In each pole of a three-pole miniature circuit breaker a link passes the handle's push, up to 16 N, to a pawl on the contact lever; 900,000 are needed a year. It hooks from one side into two 1.65 mm holes with centres 13.43 mm apart and turns in both at every switching. Measured across from the pole's middle, the handle's face is at 4.2 mm, the pawl lies between 1.0 and 4.0 mm with the lever moving just beneath it, and a rib on the cover at 6.9 mm can keep the link in place; any shortening under load is taken about 2.4 times over from the contacts' 2 mm of wear travel.

One bent wire does the work of a bar and two pins, and at 900,000 a year it comes straight off a wire bender. Hard stainless wire of 1.5 mm leaves 0.15 mm of play in the holes.

The push acts in the holes, 3.4 mm to the side of the wire's long run, so the link bends as well as being compressed. Stress is 16 N × 3.4 mm / 0.33 mm³ = 165 MPa, which is low. Stiffness decides the diameter: the wire gives about 0.05 mm (16 × 3.4² × 13.4 / (190,000 × 0.25)). A 1 mm wire would give five times that and cost the contacts some 0.6 mm of wear travel.

The corners have a 1.8 mm centre-line radius. With the run 6.0 mm from the pole's middle, they begin at the handle's face, so only straight wire turns in the holes. The run passes 0.15 mm under the cover's rib. The legs end at 1.2 mm, inside the pawl, and can't scrape on the lever.

The model, in build123d:

```python
"""Link. Z counts from the legs' ends, which lie 1.2 mm from the pole's middle."""

from build123d import *

HANDLE_AT = Vector(60.5, 33)
SWING = 90
PIVOT = Vector(46, 49)
CRANK = Vector(3.5, 0).rotate(Axis.Z, 85)  # the handle stands 21 degrees past dead centre when on
LINK_AT = Vector(8.5, -3.5)
LINK_D, LINK_R, LINK_LEG = 1.5, 1.8, 4.8
CRANK_AT = HANDLE_AT + CRANK.rotate(Axis.Z, -SWING / 2)
LINK = PIVOT + LINK_AT - CRANK_AT


def wire(d, *curves):
    path = Wire([edge for curve in curves for edge in curve.edges()])
    with BuildPart() as part:
        with BuildSketch(Plane(path @ 0, z_dir=path % 0)):
            Circle(d / 2)
        sweep(path=path)
    return part.part


result = wire(LINK_D, FilletPolyline((0, 0, 0), (0, 0, LINK_LEG), (LINK.length, 0, LINK_LEG), (LINK.length, 0, 0), radius=LINK_R))
```
